A fixed pin on which a two-step belt pulley runs inside a robot arm.

- Two per robot, 300 a year.
- Datum: the pin's free end, z = 0.
- Two ball bearings, 5 x 11 x 5, sit at z 0 to 5 and 7.5 to 12.5. They must turn freely, without being squeezed endways.
- In one position the pulley's 11 mm bore reaches to z 14.5, round the pin.
- The pin stands against a 2.5 mm aluminium deck at z = 15. One M3 screw passes through pin and deck, in a slot 3.4 wide in one of the two places. Under its head, a washer 7 mm across lies on the pin's free end and keeps the bearings on.
- Belt pull, sideways: 68 N at z 2, or 55 N at z 3.5 with 132 N the opposite way at z 10.5.
- Dry, indoors, 15 to 40 °C.

Everything here is round about one axis, so the pin is turned in one chucking from 303 stainless bar and passivated. A 3.2 mm bore takes the M3 screw.

The 5 mm journal is 12.7 mm long and the bearings end at 12.5, which leaves 0.2 mm of end play. A 6.5 mm collar then meets only the inner ring. Beyond it the foot grows to 10 mm: wide enough to bridge the 3.4 mm slot, and still 0.5 mm clear all round inside the pulley's bore.

The worst bending comes from 68 N acting 10.7 mm from the journal's root, or 728 N mm. The 5 mm tube with its 3.2 mm bore has a section modulus of 10.2 mm³, so the stress is about 71 MPa, well within annealed 303.

CAD program (OpenSCAD, mm):

```openscad
// Axle.

$fn = 96;

STEP_SEAT = 7.5;
AXLE_D = 5;
AXLE_L = 15;
SMALL_H = 5;

// Revolves (r, z) points about z.
module turned(section) {
    rotate_extrude() polygon(section);
}

JOURNAL = STEP_SEAT + SMALL_H + 0.2;
AXLE = [
    [1.6, 0],
    [AXLE_D / 2, 0],
    [AXLE_D / 2, JOURNAL],
    [3.25, JOURNAL],
    [3.25, JOURNAL + 0.5],
    [5, JOURNAL + 0.5],
    [5, AXLE_L],
    [1.6, AXLE_L]
];

turned(AXLE);
```
